Each side of a robot's elbow has a steel pin, 80 mm thick, that sits snugly in an iron fork and carries a tapered roller bearing on its inner end. Your part closes the fork's bore from outside and sets that pin.

Datum: the fork's machined outer face, 172 mm across on the smaller side. The pin ends 1 mm below it and has an M8 thread in its middle. A shim ring, 60 × 75 × 1 mm, lies on the pin's end and fixes the bearing's preload. The part must push the pin home at assembly and keep it there.

At the drive's peak the bearing presses the pin outward with about 45 kN. The outside is washed down and gets dusty. 800 a year, both sides alike.

The cap works as a small press at assembly and as a thrust plate afterwards. It is a disc of C45, 170 mm across and 16 mm thick, so it covers the boss without standing over its edge.

Six M8 screws on a 128 mm circle pull it down evenly. Through the shim they drive the snug pin in until the cap lies on the fork, and that sets the preload. At the peak each screw takes 45 / 6 = 7.5 kN. A seventh screw in the middle ties the pin to the cap, so it cannot creep inward.

Taken as a plate held at its screws and pressed by the shim ring, the cap sees about 90 MPa, and roughly twice that at the middle hole. C45 bears it.

The heads sit in 9 mm counterbores, 1 mm below the surface, where nothing can knock or snag on them. The open pockets do gather dust and wash water, so they are blown clean before a key goes in. The disc is turned from bar, drilled and blackened.

The model, in FreeCAD:

```python
"""Elbow cap."""

import math

import FreeCAD as App
import Part
from FreeCAD import Vector

LEAD = 0.8
CLEAR = {3: 3.4, 4: 4.5, 5: 5.5, 6: 6.6, 8: 9, 10: 11, 12: 13.5, 16: 17.5, 20: 22}
HEAD = {3: 5.5, 4: 7, 5: 8.5, 6: 10, 8: 13, 10: 16, 12: 18, 16: 24, 20: 30}  # ISO 4762
CAP_D = 170
CAP_T = 16
CAP_SCREW_R = 64


def polar(r, angle):
    return r * math.cos(math.radians(angle)), r * math.sin(math.radians(angle))


def ring(z, r, count):
    return [Vector(*polar(r, 360 * k / count), z) for k in range(count)]


def cleared(points, size, grip, sunk):
    """Screw holes from the heads' seats, counterbored or spot-faced from `sunk` above them."""
    seats = [Part.makeCylinder((HEAD[size] + 2) / 2, sunk, p) for p in points]
    return seats + [Part.makeCylinder(CLEAR[size] / 2, grip, p, Vector(0, 0, -1)) for p in points]


CAP_SCREWS = [*ring(CAP_T - 9, CAP_SCREW_R, 6), Vector(0, 0, CAP_T - 9)]
cuts = cleared(CAP_SCREWS, 8, CAP_T - 9, 9)

blank = Part.makeCylinder(CAP_D / 2, CAP_T)
blank = blank.makeChamfer(LEAD, [e for e in blank.Edges if isinstance(e.Curve, Part.Circle)])

result = blank.cut(cuts)
Part.show(result)
```
